We need the toothed wheel that drives a mower's rubber track, 1,200 a year. One turn must advance the track by 600 mm. The track has steel links at 60 mm pitch; each has a foot 16 mm wide that lies 15.5 mm inside the line of the track's cords, and flanks that widen outward at 20 degrees. Between the links are pockets 16 mm wide across the track, whose floor lies 7 mm outside the cord line. The wheel bolts to a hub with a 45 mm pilot, a 90 mm flange and four M8 threads on a 68 mm circle. It runs in sand and wet soil, and the torque reaches 160 N m when a brake closes.

600 mm a turn at 60 mm pitch means ten teeth, and puts the cords at a radius of 95.5 mm. Abrasion decides the material: 450 HB wear plate, laser-cut to shape and painted.

- **Thickness:** 12 mm leaves 2 mm on each side in the 16 mm pockets.
- **Gullets:** their floor is at 80 mm radius, where the links' feet lie. The sides flare outward with a 25 mm rounding, so that a link rolls in and bears on its 20-degree flank, with 1.5 mm of backlash in all.
- **Tips:** 102 mm radius, 0.5 mm short of the pocket floor, with 3 mm corners.
- **Strength:** 160 N m is 1,675 N on one tooth. The tooth is 28 mm wide at its root, so with a lever of 15.5 mm bending is only about 17 MPa; wear sets its life.
- **Mud:** five curved windows, 18 mm wide, let soil out between hub flange and teeth. They leave 12 mm of rim under the gullets.

The part in CadQuery (millimetres):

```python
"""Sprocket."""

import math
import cadquery as cq

CLEAR = {3: 3.4, 4: 4.5, 5: 5.5, 6: 6.6, 8: 9, 10: 11, 12: 13, 20: 20.5}  # clearance holes
SPROCKET_TEETH = 10
SPROCKET_T = 12
SPROCKET_TIP, SPROCKET_ROOT, TOOTH_R = 102, 80, 3
GULLET = [(11, SPROCKET_ROOT, 4), (12.5, 92, 25), (20, 104)]  # half width, height, rounding: a link rolls in and bears at 20 degrees, with 1.5 of backlash in all
HUB_D = 45
HUB_PCD = 68


def polar(r, degrees):
    return cq.Vector(r * math.cos(math.radians(degrees)), r * math.sin(math.radians(degrees)))


def both_hands(points):
    """These corners, and then their mirror images."""
    return points + [(-x, *rest) for x, *rest in points[::-1] if x]


gullet = (
    cq.Workplane("XY")
    .polyline(both_hands([p[:2] for p in GULLET]))
    .close()
    .extrude(SPROCKET_T)
)
for _, v, r in GULLET[:2]:
    gullet = gullet.edges("|Z").filter(lambda e: abs(e.Center().y - v) < 0.01).fillet(r)

# windows that shed mud
window = (
    cq.Workplane("XY")
    .moveTo(*polar(59 - 9, -17).toTuple()[:2])
    .threePointArc((59 - 9, 0), polar(59 - 9, 17))
    .threePointArc(polar(59, 17) + polar(9, 17 + 90), polar(59 + 9, 17))
    .threePointArc((59 + 9, 0), polar(59 + 9, -17))
    .threePointArc(polar(59, -17) + polar(9, -17 - 90), polar(59 - 9, -17))
    .close()
    .extrude(SPROCKET_T)
)

sprocket = cq.Workplane("XY").circle(SPROCKET_TIP).extrude(SPROCKET_T)
for k in range(SPROCKET_TEETH):
    sprocket = sprocket.cut(gullet.rotate((0, 0, 0), (0, 0, 1), -90 + 360 / SPROCKET_TEETH * k))
sprocket = (
    sprocket.edges("|Z")
    .filter(lambda e: math.hypot(e.Center().x, e.Center().y) > SPROCKET_TIP - 0.01)
    .fillet(TOOTH_R)
)
for k in range(5):
    sprocket = sprocket.cut(window.rotate((0, 0, 0), (0, 0, 1), 72 * k))

bores = (
    cq.Workplane("XY")
    .circle((HUB_D + 0.3) / 2)
    .extrude(SPROCKET_T)
)
bolts = (
    cq.Workplane("XY")
    .polarArray(HUB_PCD / 2, 45, 360, 4)
    .circle(CLEAR[8] / 2)
    .extrude(SPROCKET_T)
)

result = sprocket.cut(bores).cut(bolts)
```
